- Covers a toy car's body from bumper to tail and carries printed artwork. 50,000 a year.
- Origin on the floor under the front axle's middle; y to the tail, z up.
- It lies on two side walls. The outer line (y, z) runs from (−77.3, 29.6) at the bumper's top to the windscreen's foot (−23, 68) and top (18.4, 102.7), then along a roof arc of radius 102 about (49.3, 5.5) to y 122.9.
- The bonnet falls at 20° for 18.5 mm, then curves at radius 68 to 60°.
- The walls' half width is 55 at the bumper, 81 at the windscreen's foot, 62.6 at its top and 79 at the tail.
- The walls have glue tabs under windscreen and roof and behind the bumper, but none under the bonnet.
- A four-wire lead leaves through a 10 mm hole in a panel beneath, at (113.5, 84.8).
- Keep 5 mm off the floor. Laid flat, it fits 302 × 251 mm.

Artwork and a flat box both point to card: 0.5 mm, printed flat, then die-cut and creased. Bumper, bonnet, windscreen and roof follow each other in one strip, about 255 mm long when flat, so it fits the box in one piece.

Three creases do the sharp turns: 30° above the bumper, 20° at the windscreen's foot and 23° at its top. Bonnet and roof are curved over a form.

The edges stand 0.4 mm over the side walls, which hides most of the walls' cut edges. The walls offer no tabs under the bonnet, so the bonnet brings its own: one each side, 10 mm deep, folded down to tuck in behind the wall between y −31 and −39.

The rear deck has a 10 mm hole in line with the one beneath. The bumper's lower edge dips 4 mm in the middle, to 10.5 mm over the floor.

CAD program (CadQuery, mm):

```python
"""Top skin."""

from math import asin, cos, degrees, radians, sin, tan
import cadquery as cq

CARD = 0.5  # glossy card of the body
CORNER_R = 2  # corners of tabs and flaps
SIDE_X = 81
SILL_Z = 14.5
TAIL_Y = 123
COWL_Y, COWL_Z = -23, 68  # foot of the windscreen
SCREEN_L, SCREEN_ANGLE = 54, 40
BONNET_FLAT, BONNET_ANGLE = 18.5, 20
BONNET_R, BONNET_SWEEP = 68, 40
NOSE_FLAT = 2.5  # between the bonnet's curve and the bumper
CHIN_SAG = 4
ROOF_R, ROOF_ANGLE = 102, 17  # its slope where it leaves the windscreen
BELT_ANGLE = 2  # the belt line rises toward the tail
WINDOW_LEAN = 29
WING_CREASE, WING_FLAT = 4, 14  # each side is creased under the foot of the windscreen
WING_R, WING_SWEEP = 50, 52  # and then curves in toward the nose
BONNET_TAB = (-31, -39)  # y of the tab that tucks in behind each side
EAVES = 0.4  # the top skin stands over the sides
TAB = 10  # depth of the glue tabs
DECK_HOLE_D, DECK_HOLE_ANGLE = 10, 39  # for the tether


def polar(r, angle):
    return cq.Vector(r * cos(radians(angle)), r * sin(radians(angle)))


def setback(angle, t):
    """How far the crease begins before the sharp corner of the outer faces."""
    return 2 * t * tan(radians(angle / 2))


COWL = cq.Vector(COWL_Y, COWL_Z)
BROW = COWL + polar(SCREEN_L, SCREEN_ANGLE)
ROOF_START = BROW + polar(setback(SCREEN_ANGLE - ROOF_ANGLE, CARD) + 2 * CARD, ROOF_ANGLE)
ROOF_CENTRE = ROOF_START + polar(ROOF_R, ROOF_ANGLE - 90)
ROOF_END_ANGLE = degrees(asin((TAIL_Y - 0.1 - ROOF_CENTRE.x) / ROOF_R))
BONNET_START = COWL - polar(BONNET_FLAT, BONNET_ANGLE)
BONNET_CENTRE = BONNET_START + polar(BONNET_R, BONNET_ANGLE - 90)
NOSE_ANGLE = BONNET_ANGLE + BONNET_SWEEP
NOSE = BONNET_CENTRE + polar(BONNET_R, 90 + NOSE_ANGLE) - polar(NOSE_FLAT, NOSE_ANGLE)
WING_START = cq.Vector(SIDE_X, COWL_Y) + polar(WING_FLAT, -90 - WING_CREASE)
WING_CENTRE = WING_START - polar(WING_R, -WING_CREASE)
WING_ANGLE = WING_CREASE + WING_SWEEP


def roof(angle):
    """(y, z) of the roof, that many degrees behind its crown."""
    return ROOF_CENTRE + polar(ROOF_R, 90 - angle)


def belt_z(y):
    return COWL_Z + (y - COWL_Y) * tan(radians(BELT_ANGLE))


def window_x(p):
    """Half width of the cabin at the profile point p."""
    return SIDE_X - (p.y - belt_z(p.x)) * cos(radians(BELT_ANGLE)) * tan(radians(WINDOW_LEAN))


def wing_x(y):
    """Half width of the nose at y."""
    if y > WING_START.y:
        return SIDE_X - max(COWL_Y - y, 0) * tan(radians(WING_CREASE))
    ahead = min(WING_CENTRE.y - y, WING_R * sin(radians(WING_ANGLE)))
    return WING_CENTRE.x + (WING_R**2 - ahead**2) ** 0.5 - (WING_CENTRE.y - ahead - y) * tan(radians(WING_ANGLE))


def shifted(plane, y):
    """The same plane with its origin moved along its y axis."""
    return cq.Plane(plane.toWorldCoords((0, y)), plane.xDir, plane.zDir)


def upright(plane):
    """Stands on the x axis of plane, with y along its normal."""
    return cq.Plane(plane.origin, plane.xDir, plane.yDir * -1)


def turned(plane, angle, height):
    """The plane of the panel that follows a crease along the x axis of plane, turned about an axis at that height."""
    z_dir = plane.rotated((angle, 0, 0)).zDir
    return cq.Plane(plane.origin + (plane.zDir - z_dir) * height, plane.xDir, z_dir)


def strip(plane, x0, x1, z0, z1):
    """An upright rectangle on the x axis of plane."""
    corners = ((x0, 0, z0), (x1, 0, z0), (x1, 0, z1), (x0, 0, z1))
    return cq.Wire.makePolygon([plane.toWorldCoords(p) for p in corners], close=True)


def crease(plane, a, b, angle, t):
    """Folds the board at its edge a-b, which has the panel on its right. Gives the fold and the next panel's plane: origin at a, x along the edge."""
    a, b = plane.toWorldCoords(a), plane.toWorldCoords(b)
    edge = cq.Plane(a, b - a, plane.zDir)
    height, way = (2 * t, 1) if angle > 0 else (-t, -1)
    fold = (
        cq.Workplane(upright(edge))
        .rect((b - a).Length, t, centered=False)
        .revolve(abs(angle), (0, height), (way, height))
    )
    return fold, turned(edge, angle, height)


def bow(plane, radius, sweep, edges):
    """Curves the card inward from the x axis of plane, between the two edges that edges(angle) gives. Gives the card and the next panel's plane."""
    steps = [sweep * k / 10 for k in range(11)]
    outline = cq.Solid.makeLoft([strip(turned(plane, a, radius), *edges(a), -1, CARD + 1) for a in steps])
    card = (
        cq.Workplane(upright(plane))
        .rect(400, CARD, centered=(True, False))
        .revolve(sweep, (0, radius), (1, radius))
        .intersect(cq.Workplane(obj=outline))
    )
    return card, turned(plane, sweep, radius)


def panel(plane, corners, t):
    """A flat panel with straight edges."""
    return cq.Workplane(plane).polyline(corners).close().extrude(t)


def flap(plane, length, depth, t, slant=0.0):
    """A flap with rounded free corners, on the plane that a crease gives."""
    outline = (
        cq.Sketch()
        .polygon([(0, 0), (length, 0), (length - slant, depth), (slant, depth), (0, 0)])
        .vertices(">Y")
        .fillet(CORNER_R)
    )
    return cq.Workplane(plane).placeSketch(outline).extrude(t)


def deck_plane():
    """Touches the rear deck at the tether's hole."""
    deck, out = roof(DECK_HOLE_ANGLE), polar(1, 90 - DECK_HOLE_ANGLE)
    return cq.Plane(cq.Vector(0, deck.x, deck.y), cq.Vector(1, 0, 0), cq.Vector(0, out.x, out.y))


cowl_angle, brow_angle, nose_angle = SCREEN_ANGLE - BONNET_ANGLE, SCREEN_ANGLE - ROOF_ANGLE, 90 - NOSE_ANGLE
cowl_back, nose_back = setback(cowl_angle, CARD) / 2, setback(nose_angle, CARD)
top = SCREEN_L - setback(brow_angle, CARD)
wide, narrow = SIDE_X + EAVES, window_x(BROW) + EAVES
down = polar(1, SCREEN_ANGLE - 90)
screen = cq.Plane(cq.Vector(0, COWL.x, COWL.y), cq.Vector(-1, 0, 0), cq.Vector(0, down.x, down.y))


def roof_edges(angle):
    half = window_x(roof(angle - ROOF_ANGLE)) + EAVES
    return narrow - half, narrow + half


def bonnet_edges(angle):
    half = wing_x((BONNET_CENTRE + polar(BONNET_R - CARD, 90 + BONNET_ANGLE + angle)).x) + EAVES
    return wide - half, wide + half


skin = panel(screen, [(-wide, cowl_back), (wide, cowl_back), (narrow, top), (-narrow, top)], CARD)

# roof
fold, brow = crease(screen, (-narrow, top), (narrow, top), brow_angle, CARD)
left, right = roof_edges(0)
brow_panel = panel(brow, [(0, 0), (2 * narrow, 0), (right, 2 * CARD), (left, 2 * CARD)], CARD)
roof_card, _ = bow(shifted(brow, 2 * CARD), ROOF_R, ROOF_ANGLE + ROOF_END_ANGLE, roof_edges)
deck_hole = cq.Workplane(deck_plane()).circle(DECK_HOLE_D / 2).extrude(2, both=True)
skin = skin.union(fold).union(brow_panel).union(roof_card).cut(deck_hole)

# bonnet
fold, bonnet = crease(screen, (wide, cowl_back), (-wide, cowl_back), -cowl_angle, CARD)
flat = BONNET_FLAT - cowl_back
right = bonnet_edges(0)[1]
near, far = [
    cq.Vector(wing_x(y) - CARD - 0.1 - setback(90, CARD), (COWL_Y - y) / cos(radians(BONNET_ANGLE)) - cowl_back)
    for y in BONNET_TAB
]
edge = [(wide, 0), (wing_x(BONNET_TAB[0]) + EAVES, near.y - 1), (near.x, near.y), (far.x, far.y), (right - wide, flat)]
bonnet_panel = panel(bonnet, [(wide + u, v) for u, v in edge] + [(wide - u, v) for u, v in reversed(edge)], CARD)
skin = skin.union(fold).union(bonnet_panel)
for a, b in (
    ((wide + far.x, far.y), (wide + near.x, near.y)),
    ((wide - near.x, near.y), (wide - far.x, far.y)),
):
    fold, tab = crease(bonnet, a, b, 90, CARD)
    skin = skin.union(fold).union(flap(tab, (far - near).Length, TAB, CARD, slant=1.5))
bonnet_card, nose = bow(shifted(bonnet, flat), BONNET_R, BONNET_SWEEP, bonnet_edges)
skin = skin.union(bonnet_card)

# bumper
left, right = bonnet_edges(BONNET_SWEEP)
half, lip = wing_x(NOSE.x + CARD) + EAVES, NOSE_FLAT - nose_back
nose_panel = panel(nose, [(left, 0), (right, 0), (wide + half, lip), (wide - half, lip)], CARD)
fold, bumper = crease(nose, (wide - half, lip), (wide + half, lip), nose_angle, CARD)
drop = NOSE.y - nose_back - SILL_Z
bumper_panel = (
    cq.Workplane(bumper)
    .moveTo(0, drop)
    .lineTo(0, 0)
    .lineTo(2 * half, 0)
    .lineTo(2 * half, drop)
    .threePointArc((half, drop + CHIN_SAG), (0, drop))
    .close()
    .extrude(CARD)
)
skin = skin.union(nose_panel).union(fold).union(bumper_panel)

result = skin
```
